- The fixed core of a small outrunner motor: it holds stator and bearings, and bolts to a quadcopter's arm.
- Datum: motor axis, z = 0 at the arm's face, mm.
- Four M3 screws from below on a 16 x 19 cross, reaching z = 4.
- Wound stator: bore 10, from z = 6 to 11; its coils start at z = 4.6.
- Two ball bearings, 3 x 8 x 4, with outer end faces at z = 0 and z = 12. The shaft slides out of them by hand, so the outer rings must stay put.
- A rotating bell, 27.9 across, starts at z = 4.5.
- Three leads, each 2 thick, leave side by side toward the craft's body. Cooling air enters between arm and bell.
- Propeller pull of 7.4 N upward, through the lower bearing; torque 0.082 N m on the stator.
- 4,000 a year, no money for a casting tool.

Without a casting tool, 4,000 a year means turning from bar, with notches and threads milled afterwards. Aluminium 6061 keeps it light and carries heat away from the coils.

The flange is 27 mm across and 4 mm thick. That leaves 0.5 mm under the bell and gives the M3 screws 4 mm of thread. Their tips end flush, 0.6 mm below the coils, so a longer screw would damage the winding.

The bearing seats are 7.99 mm, a press fit for 8 mm outer rings. A rib with a 6.8 mm bore separates them, and the lower bearing pushes up against it under the propeller's pull.

The column is 9.96 mm, which leaves a glue gap in the stator's bore. The torque puts only about 0.1 MPa on that joint. A shoulder at z = 6 sets the stator's height.

Four notches, 7 mm wide, cut the flange. One passes the three leads, 6.4 mm across, and all admit air.

The model, in FreeCAD:

```python
"""Motor base."""

from math import cos, radians, sin

import FreeCAD as App
import Part
from FreeCAD import Vector

MOTOR_HOLES = (16, 19)  # 22-size motor mount: four M3 on a 16 x 19 cross
BASE_D, BASE_T, NOTCH_W, NOTCH_R = 27, 4, 7, 10.5
COLUMN_D, COLUMN_H, SHOULDER_D, RIB_D = 10, 12, 11.5, 6.8
BEARING_D = 8
BEARING_W = 4
STATOR_Z = 6
GLUE = 0.04
LEAD_IN = 0.3
BEARING_SEAT = BEARING_D - 0.01  # 8 N7: the outer rings are pressed in
BASE_HOLES = [(MOTOR_HOLES[k % 2] / 2 * cos(radians(45 + 90 * k)), MOTOR_HOLES[k % 2] / 2 * sin(radians(45 + 90 * k))) for k in range(4)]


def turned(profile):
    """A round piece from its half section (radius, height)."""
    points = [Vector(r, 0, z) for r, z in profile]
    face = Part.Face(Part.makePolygon(points + points[:1]))
    return face.revolve(Vector(0, 0, 0), Vector(0, 0, 1), 360)


seat, rib, column, c = BEARING_SEAT / 2, RIB_D / 2, (COLUMN_D - GLUE) / 2, LEAD_IN
base = turned([(seat + c, 0), (BASE_D / 2 - c, 0), (BASE_D / 2, c), (BASE_D / 2, BASE_T - c), (BASE_D / 2 - c, BASE_T), (SHOULDER_D / 2, BASE_T),
               (SHOULDER_D / 2, STATOR_Z), (column, STATOR_Z), (column, COLUMN_H - c), (column - c, COLUMN_H), (seat + c, COLUMN_H), (seat, COLUMN_H - c),
               (seat, COLUMN_H - BEARING_W), (rib, COLUMN_H - BEARING_W), (rib, BEARING_W), (seat, BEARING_W), (seat, c)])

# one notch lets the leads out, all four let air in
p1 = Vector(NOTCH_R, -NOTCH_W / 2, 0)
p2 = Vector(NOTCH_R + NOTCH_W, -NOTCH_W / 2, 0)
p3 = Vector(NOTCH_R + NOTCH_W, NOTCH_W / 2, 0)
p4 = Vector(NOTCH_R, NOTCH_W / 2, 0)
outline = Part.Wire([
    Part.LineSegment(p1, p2).toShape(),
    Part.LineSegment(p2, p3).toShape(),
    Part.LineSegment(p3, p4).toShape(),
    Part.Arc(p4, Vector(NOTCH_R - NOTCH_W / 2, 0, 0), p1).toShape(),
])
notch = Part.Face(outline).extrude(Vector(0, 0, BASE_T))
cutters = [notch.rotated(Vector(0, 0, 0), Vector(0, 0, 1), 90 * k) for k in range(4)]
cutters += [Part.makeCylinder(1.5, BASE_T, Vector(x, y, 0)) for x, y in BASE_HOLES]

result = base.cut(cutters).removeSplitter()
Part.show(result)
```
